This insulator holds the four contacts through which a wheelchair's drive unit plugs into the chair, two of them at up to 27 A and 24 V and two at 0.5 A. Take the middle of its mounting face as zero, with the chair's socket in front: two M4 countersunk screws sit at x = ±23.5 mm, and the contacts are brass strips 10.5 x 0.8 mm at x = ±6.8 mm, lying back to back with their inner faces at y = ±4.5 mm. In front they end in hooks that bend inward over an edge 18 mm up, with 2.85 mm inside the hook, and behind, their 6.3 mm wide tails end 15 mm from the face, of which push-on terminals need 10 mm, sleeve included. Once a contact is in, a lug is staked out of each edge of its tail, right behind the block's flange; the two measure 8.3 mm across, and the terminal's sleeve reaches over them. The order is 10,000 a year.

The block must insulate, stay stiff beside warm contacts and not feed a fire, so it is flame-retardant PA6 with 30 % glass. Its lanes and slots at this volume call for injection moulding.

A nose 30 mm long and 18 mm high stands on the flange. Each contact lies in its own lane, 10.8 mm wide and 1.2 mm deep, so a rib separates neighbours. The nose is hollowed from the top by two pockets, which leaves walls of about 2.65 mm. The hooks reach over these walls into the pockets, and the walls stay thin enough to mould without sinks.

The flange is 4 mm thick, so 11 mm of each tail stands out behind for its terminal. The lugs and the notches that their metal comes from take the first 3 mm, under the sleeve; the other 8 mm are plain tab for the clip, and a 6.3 mm tab needs 7.8 mm. The tails pass through slots of 6.5 by 1 mm, a close fit that steadies them. It does not hold them: the 10.5 mm wide strip stops at the flange's face on its way back, and the staked lugs, which overlap the slot by 0.9 mm on each side, keep the contact from coming out in front when a terminal is pushed on or the socket is pulled off. Round ears of 6.5 mm radius carry the screws, and the countersinks are on the back.

All openings run front to back, so the mould parts at the flange's face and needs no slides.

The part in CadQuery (millimetres):

```python
"""Contact block."""

import cadquery as cq

BLOCK_PITCH, BLOCK_FLANGE, BLOCK_EAR_R, NOSE, NOSE_WALL = 47, (36, 18, 4), 6.5, (30, 9, 18), 2.5
CONTACT_W = 10.5
CONTACT_X = 6.8
TAIL_SLOT = (6.5, 1)
BLOCK_SCREWS = [(side * BLOCK_PITCH / 2, 0) for side in (1, -1)]


def countersink_d(d):
    return 2.24 * d  # ISO 10642


(length, width, thick), (nose_l, nose_w, nose_h) = BLOCK_FLANGE, NOSE

flange = (
    cq.Workplane("XY")
    .placeSketch(cq.Sketch().rect(length, width).vertices().fillet(1.5))
    .extrude(-thick, taper=1)
)
ears = (
    cq.Workplane("XY")
    .slot2D(BLOCK_PITCH + 2 * BLOCK_EAR_R, 2 * BLOCK_EAR_R)
    .extrude(-thick, taper=1)
)
nose_profile = (
    cq.Sketch()
    .rect(nose_l, nose_w + 2.4)
    .rarray(2 * CONTACT_X, nose_w + 4, 2, 2)
    .rect(CONTACT_W + 0.3, 4, mode="s")  # a lane for each contact
)
nose = cq.Workplane("XY").placeSketch(nose_profile).extrude(nose_h, taper=0.5)
pockets = (
    cq.Workplane("XY", origin=(0, 0, nose_h))
    .rarray(2 * CONTACT_X, 1, 2, 1)
    .rect(CONTACT_W + 0.7, nose_w - 2 * NOSE_WALL - 0.3)
    .extrude(-nose_h - 1, taper=0.5)
)
tail_slots = (
    cq.Workplane("XY")
    .rarray(2 * CONTACT_X, nose_w + TAIL_SLOT[1], 2, 2)
    .rect(*TAIL_SLOT)
    .extrude(-thick)
)

block = (
    flange.union(ears)
    .union(nose)
    .cut(pockets)
    .cut(tail_slots)  # the tails pass here
    .faces("<Z")
    .workplane(origin=(0, 0, 0))
    .pushPoints(BLOCK_SCREWS)
    .cskHole(4.2, countersink_d(4), 90)
)

result = block
```
